- Job: close one side of an idler pulley's housing, and keep the bearing there in place and its grease in.
- Datum: the housing's side face, 140 x 106 mm, and the pulley's axis in its middle.
- Bearing: cylindrical roller, 40 x 80 x 18. Its outer ring stands 6 mm proud of the face and needs 0.2 mm of end play. Everything inside 67 mm diameter turns, up to 300 rpm.
- Housing: four M8 threads, 14 deep, at 46 along and 42 up from the axis.
- Load: the housing takes the radial force. Allow 1.1 kN of side thrust from the belt's tracking.
- Indoor air, 5 to 40 °C. Thirty a year.

A flat plate with one pocket is enough, so it is milled from 6061 plate and anodised black. Its outline repeats the housing's 140 x 106 face, and it is 10 thick.

The pocket is 80 in diameter and 6.2 deep: 6 for the ring that stands proud, and 0.2 for the end play. Inside 70 diameter it goes 1.5 deeper. Of the bearing, the cap therefore touches only the still outer ring, and the turning parts run free. The remaining floor is 2.3 thick and closed, which holds the grease.

Side thrust lands on the step between 70 and 80 diameter: 1,100 N / 1,178 mm² = 0.9 MPa. Four 9 mm holes take M8 button-head screws.

CAD program (build123d, mm):

```python
"""Idler cap."""

import math
from build123d import *

CLEARANCE = {3: 3.4, 4: 4.5, 5: 5.5, 6: 6.6, 8: 9, 10: 11, 12: 13.5, 16: 18, 20: 22}
LEAD_IN = 0.5
FLOAT = 0.2  # end play of a shaft between its bearings
PULLEY_BEARING = (40, 80, 18)  # NJ208
BEARING_X = 28
JOURNAL_END = BEARING_X + PULLEY_BEARING[2]
HOUSING_L, HOUSING_H, HOUSING_W, HOUSING_R = 140, 106, 80, 2
COVER_T = 10
BEARING_RELIEF_D = 70
BEARING_RELIEF = 1.5
MOUNT_SCREWS = [(x, y) for x in (-46, 46) for y in (-42, 42)]
BEARING_PROUD = JOURNAL_END - HOUSING_W / 2  # the outer ring centres the cap
DOWN = (Align.CENTER, Align.CENTER, Align.MAX)


def chamfered(corners):
    """The (diameter, z) points of a round outline, with its chamfers."""
    points = []
    for k, (d, z, *size) in enumerate(corners):
        for other in (corners[k - 1], corners[(k + 1) % len(corners)]) if size else ():
            share = size[0] / math.hypot((other[0] - d) / 2, other[1] - z)
            points.append((d + (other[0] - d) * share, z + (other[1] - z) * share))
        points += [] if size else [(d, z)]
    return points


def half_section(corners):
    with BuildSketch(Plane.XZ) as section:
        Polygon(*[(d / 2, z) for d, z in chamfered(corners)], align=None)
    return section.sketch


def bore(*corners):
    """Cuts a stepped blind bore, whose outline begins in the face that it opens and ends at its floor."""
    revolve(half_section([(0, corners[0][1]), *corners, (0, corners[-1][1])]), Axis.Z, mode=Mode.SUBTRACT)


def mouth(d, z, way):
    """The corners of a lead-in at z, for a bore that runs on toward way."""
    return [(d + 2 * LEAD_IN, z), (d, z + way * LEAD_IN)][::way]


def top(z):
    return Plane.XY.offset(z)


def facing(normal, points):
    """Places whose z points along the normal."""
    return [Location(Plane(p, z_dir=normal)) for p in points]


def beneath(points, z):
    return facing((0, 0, -1), [(x, y, z) for x, y in points])


def holes(places, d, depth):
    with Locations(*places):
        Cylinder(d / 2, depth, align=DOWN, mode=Mode.SUBTRACT)


def housing_outline(z=0):
    with BuildSketch(top(z)) as outline:
        RectangleRounded(HOUSING_L, HOUSING_H, HOUSING_R)
    return outline.sketch


CAP_SEAT = BEARING_PROUD + FLOAT

with BuildPart() as cap:
    extrude(housing_outline(), COVER_T)
    bore(*mouth(PULLEY_BEARING[1], 0, 1), (PULLEY_BEARING[1], CAP_SEAT), (BEARING_RELIEF_D, CAP_SEAT), (BEARING_RELIEF_D, CAP_SEAT + BEARING_RELIEF))
    holes(beneath(MOUNT_SCREWS, 0), CLEARANCE[8], COVER_T)

result = cap.part
```
